- Carries a 200 g bar code reader that looks down at labels on a belt.
- Datum: the centre line of a vertical 8 mm slot in an aluminium post, at the height of the reader's centre. That centre is 85 mm from the slot line, toward the belt.
- The reader's foot is 86 x 18 mm with two M6 screws 70 mm apart. Their line is tilted 40° from level, with the end nearer the post lower.
- M6 nuts fit anywhere in the slot, except where a pane holder sits: 22 to 52 mm above datum and 14 mm to either side of the line.
- A guard pane stands square to the post's face over its whole height, 14 mm from the slot line on the side away from the belt.
- The aim must not shift with vibration.
- 40 a year, indoors.

The reader's foot and the post's face can lie in parallel planes, so a flat plate does it and the 40° is simply cut into the outline. No bend means no bend error in the aim.

I use 4.76 mm S235, laser cut. For 200 g that is far more than strength needs, but it gives nearly five turns of M6 thread, so the reader screws straight into the plate without loose nuts. The plate is then tumbled and zinc plated.

It clamps above the pane holder with two 6.6 mm holes on the slot line, 95 and 155 mm over the datum. Two screws 60 mm apart stop it from turning. Below them the plate steps toward the belt and passes the holder with about 18 mm to spare. Its other edge ends 12 mm past the slot line, 2 mm short of the pane. It ends in a strip 28 mm wide along the tilted foot. Corners are rounded to 4 mm.

The model, in CadQuery:

```python
"""Reader bracket."""

import math
import cadquery as cq

THIN_PLATE = 4.76
CLEAR = {3: 3.4, 4: 4.5, 5: 5.5, 6: 6.6, 8: 9, 10: 11, 12: 13.5}
BAR = 40
HALF = BAR / 2
SENSOR_SCREW = 35
CELL_W = 1150
READER_AT, READER_TILT, READER_SCREWS = (1045, 1150), 40, (1245, 1305)  # the reader's centre (x, y), its tilt in degrees, and the heights (y) of the screws in the post


def polar(radius, angle, at=(0, 0)):
    return (at[0] + radius * math.cos(math.radians(angle)), at[1] + radius * math.sin(math.radians(angle)))


def ring(circle, count, start=0, at=(0, 0)):
    """Points evenly spaced on a bolt circle."""
    return [polar(circle / 2, start + 360 * k / count, at=at) for k in range(count)]


READER_HOLES = ring(2 * SENSOR_SCREW, 2, start=-READER_TILT, at=READER_AT)


def make_reader_bracket():
    """It hangs from the post, past the pane's holder, and tilts the reader toward the belt.

    y is up and the belt lies toward -x. The slot line is at x = 1130, and the datum's height at y = 1150.
    """
    post, low, top = CELL_W - HALF, READER_SCREWS[0] - 16, READER_SCREWS[1] + 16
    near, far = (polar(SENSOR_SCREW + 14, angle - READER_TILT, at=READER_AT) for angle in (180, 0))
    foot = [polar(14, 270 - READER_TILT, at=end) for end in (near, far)]
    return (
        cq.Workplane("XY")
        .polyline([
            (post + 12, low),
            (post + 12, top),
            (post - 18, top),
            polar(14, 90 - READER_TILT, at=near),
            *foot,
            polar(14, 90 - READER_TILT, at=far),
            (post - 30, low),
        ])
        .close()
        .extrude(THIN_PLATE)
        .edges("|Z")
        .fillet(4)
        .faces(">Z")
        .workplane(origin=(0, 0, 0))
        .pushPoints([(post, y) for y in READER_SCREWS])
        .hole(CLEAR[6])
        .pushPoints(READER_HOLES)
        .hole(6)
    )


result = make_reader_bracket()
```
